Two of these carry a spring unit behind a robot's shoulder, one at each end of its swing axis.

Interfaces, from the swing axis and the bracket's inner face:
- a journal, 60 mm in diameter, reaches 39 mm into the bracket and turns in a pressed-in bush 60 x 65 x 40;
- the robot's frame offers a flat upright face 85 mm in front of the axis, with two M16 threads 92 mm above and below it, 28 mm outward from the inner face;
- the spring unit's flat shoulder round the journal, 93 mm in diameter, turns 1 mm clear of the inner face.

The spring unit pulls toward the frame with up to 20.5 kN on each bracket, at most 22 degrees off square to the frame's face. The journal swings slowly, through about 30 degrees. Dust must stay out of the bush. 2,000 are needed a year.

The pull presses the bracket onto the frame, so its screws carry little: at 22 degrees only 7.7 kN act along the face. Two M16 screws are enough, set at mid-thickness and 7 mm from the bush's middle, so the load hardly twists the foot.

Ductile iron, sand-cast, suits a thick block with a foot. The body is 56 mm thick and 132 mm high with a rounded end, and leaves about 26 mm of iron round the bore on the unloaded side. The foot is 220 mm high, and 52 mm deep under the screw heads.

The 65 mm bore is blind, 41 mm deep, so dust can come in only round the journal, at the inner face. Left open, the 1 mm gap there would let it through to the bush, so the inner face has a groove round the bore, from 73 to 84 mm in diameter and 2.4 mm deep, for a 74 x 4 O-ring that rubs on the spring unit's shoulder and is squeezed by 0.6 mm. The screw holes leave the bracket 0.75 mm of play each way along the axis, more than that squeeze, so both brackets are held pressed against 1 mm shims between inner face and shoulder until the screws are tight; the two rings then press the spring unit toward the middle. A small boss on the closed end holds a plugged M12 x 1.5 port. The outline is symmetric about the axis, so one pattern serves both sides. Only inner face, groove, sole, bore, port and screw holes are machined.

The part in CadQuery (millimetres):

```python
"""Trunnion bracket. The origin lies on the swing axis, in the inner face: x points away from the robot's frame, y is upright, z points outward."""

import math
import cadquery as cq

STOCK, DRAFT, LEAD_IN = 4, 1.2, 0.8  # machining stock on castings, their draft, and the chamfer at a seat's mouth
PORT = (12, 1.5)
CLEARANCE = 17.5
HEAD = 24

ROD_BUSH = (60, 65, 40)
DUST_RING, DUST_GROOVE = (74, 4), 2.4  # the O-ring round the journal, and the depth of its groove: across the 1 mm gap it is squeezed by 0.6
FRAME_REAR = 240
TRUNNION = (325, 40, 787)
BRACKET_THICK = 56

BRACKET_FOOT = FRAME_REAR - TRUNNION[0]
BRACKET_KNOB = BRACKET_THICK + 10


def trunnion_bracket_body():
    back, front = BRACKET_FOOT - STOCK, BRACKET_FOOT + 55
    plate = (
        cq.Workplane("XY", origin=(0, 0, -STOCK))
        .moveTo(back, -110)
        .lineTo(front - 3, -110)
        .tangentArcPoint((front, -107), relative=False)
        .lineTo(front, -74)
        .tangentArcPoint((front + 8, -66), relative=False)
        .lineTo(-5, -66)
        .tangentArcPoint((60, -1), relative=False)
        .lineTo(60, 1)
        .tangentArcPoint((-5, 66), relative=False)
        .lineTo(front + 8, 66)
        .tangentArcPoint((front, 74), relative=False)
        .lineTo(front, 107)
        .tangentArcPoint((front - 3, 110), relative=False)
        .lineTo(back, 110)
        .close()
        .extrude(BRACKET_THICK + STOCK, taper=DRAFT)
    )
    boss = (
        cq.Workplane("XY", origin=(0, 0, BRACKET_KNOB - 11))
        .circle(32 / 2 + 11 * math.tan(math.radians(8)))
        .extrude(11, taper=8)
        .faces(">Z")
        .edges()
        .fillet(2)
    )
    return plate.union(boss)


# milled inner face and sole
milled = cq.Workplane("XY").box(400, 400, 200, centered=(False, True, False)).translate((BRACKET_FOOT, 0, 0))

# seat of the rod bush, with its lead-in
r, floor = ROD_BUSH[1] / 2, ROD_BUSH[2] + 1
seat = (
    cq.Workplane("XZ")
    .polyline([(0, 0), (r + LEAD_IN, 0), (r, LEAD_IN), (r, floor), (0, floor)])
    .close()
    .revolve(360, (0, 0, 0), (0, 1, 0))
)

groove = (
    cq.Workplane("XY")
    .circle((DUST_RING[0] + 2 * DUST_RING[1] + 2) / 2)
    .circle((DUST_RING[0] - 1) / 2)
    .extrude(DUST_GROOVE)
)

port = cq.Workplane("XY", origin=(0, 0, ROD_BUSH[2])).circle(PORT[0] / 2).extrude(BRACKET_KNOB - ROD_BUSH[2] + 1)

result = (
    trunnion_bracket_body()
    .intersect(milled)
    .cut(seat)
    .cut(groove)
    .cut(port)
    .copyWorkplane(cq.Workplane("YZ", origin=(BRACKET_FOOT + 52 + 4, 0, BRACKET_THICK / 2)))
    .pushPoints([(-92, 0), (92, 0)])
    .cboreHole(CLEARANCE, HEAD + 2, 4)
)
```
